Adhesive comes from a plastic syringe barrel that stands upright in a holder. The ring steadies its upper part and clamps it at the height the operator sets. Datum: the barrel's axis; x right, z forward.

- Barrel: 27 mm outside. It is inserted from above, slides for levelling, and is changed several times a shift.
- Holder: flat face at z −22, with countersunk 3.4 mm holes for M3 x 12 screws from behind at x −5 and 3. The holder is 6.5 mm thick there.
- Clamping: by hand from the front, without tools. A bought M4 x 8 thumb screw is available.
- Load: 25 N along the barrel, shared with a lower seat.
- A second syringe can stand as near as 52 mm, axis to axis.
- Barrels of other diameters must be possible by changing this piece alone.
- Quantity: 400 a year.

Because another barrel size means another ring, I keep the ring small and simple: a 10 mm thick block of 6061, milled and held by two screws.

The bore is 27.1 mm, loose enough to slide a barrel by hand. A 1.2 mm cone at the top guides it in. The ring is 38 mm wide, which leaves 5.4 mm of metal at each side and 14 mm between neighbouring rings at the closest spacing.

In front there is also 5.4 mm, enough thread for the M4 thumb screw that presses on the barrel. Behind, the wall is at least 8.4 mm thick. The holder's screws reach 5.5 mm into it and stop before the bore, so they cannot mark the barrel. Their threads sit at x −5 and 3 to match the holder.

The front corners are rounded to 10 mm, since fingers work there at every change.

The model, in build123d:

```python
"""Barrel ring. The barrel's axis is y."""

from build123d import *

def grid(xs, ys):
    return [(x, y) for x in xs for y in ys]


def datum(origin, x, z):
    return Location(Plane(origin, x_dir=x, z_dir=z))


RIGHT = (1, 0, 0)
REAR = (0, 1, 0)
UP = (0, 0, 1)
DOWN = (0, 0, -1)
HOLDER_Z = 24
BARREL_Z = 46
BARREL_D = 27
RING_T = 10
RING_W = 38
RING_FRONT = 19
RING_SCREWS = (-5, 3)
LEAD_IN = 1.2
BELOW = (Align.CENTER, Align.CENTER, Align.MAX)
CUT = Mode.SUBTRACT


def on(way, level, spots, base=Location()):
    """Places on the face that looks along way; level is its coordinate, spots are the other two."""
    k = [abs(v) for v in way].index(1)
    return [base * datum((*spot[:k], level, *spot[k:]), REAR if k == 0 else RIGHT, way) for spot in spots]


def outline(points, plane=Plane.XY):
    """A polygon; a point's third number rounds its corner."""
    if sum(a[0] * b[1] - a[1] * b[0] for a, b in zip(points, points[1:] + points[:1])) < 0:
        points = points[::-1]
    with BuildSketch(plane) as sketch:
        Polygon(*[p[:2] for p in points], align=None)
        for x, y, radius in (p for p in points if len(p) > 2):
            fillet(sketch.vertices().sort_by_distance((x, y, 0))[0], radius)
    return sketch.sketch


def mirrored(half):
    return half + [(-p[0], *p[1:]) for p in reversed(half)]


def drill(places, d, depth):
    with Locations(*places):
        Cylinder(d / 2, depth, align=BELOW, mode=CUT)


def lead_in(places, d):
    with Locations(*places):
        Cone(d / 2, d / 2 + LEAD_IN, LEAD_IN, align=BELOW, mode=CUT)


half, back = RING_W / 2, HOLDER_Z - BARREL_Z
with BuildPart() as ring:
    extrude(outline(mirrored([(half, back, 1), (half, RING_FRONT, 10)]), Plane.XZ), RING_T / 2, both=True)
    drill(on(REAR, RING_T / 2, [(0, 0)]), BARREL_D + 0.1, RING_T)
    lead_in(on(REAR, RING_T / 2, [(0, 0)]), BARREL_D + 0.1)
    drill(on(DOWN, back, grid(RING_SCREWS, (0,))), 3, -back)
    drill(on(UP, RING_FRONT, [(0, 0)]), 4, RING_FRONT)

result = ring.part
```
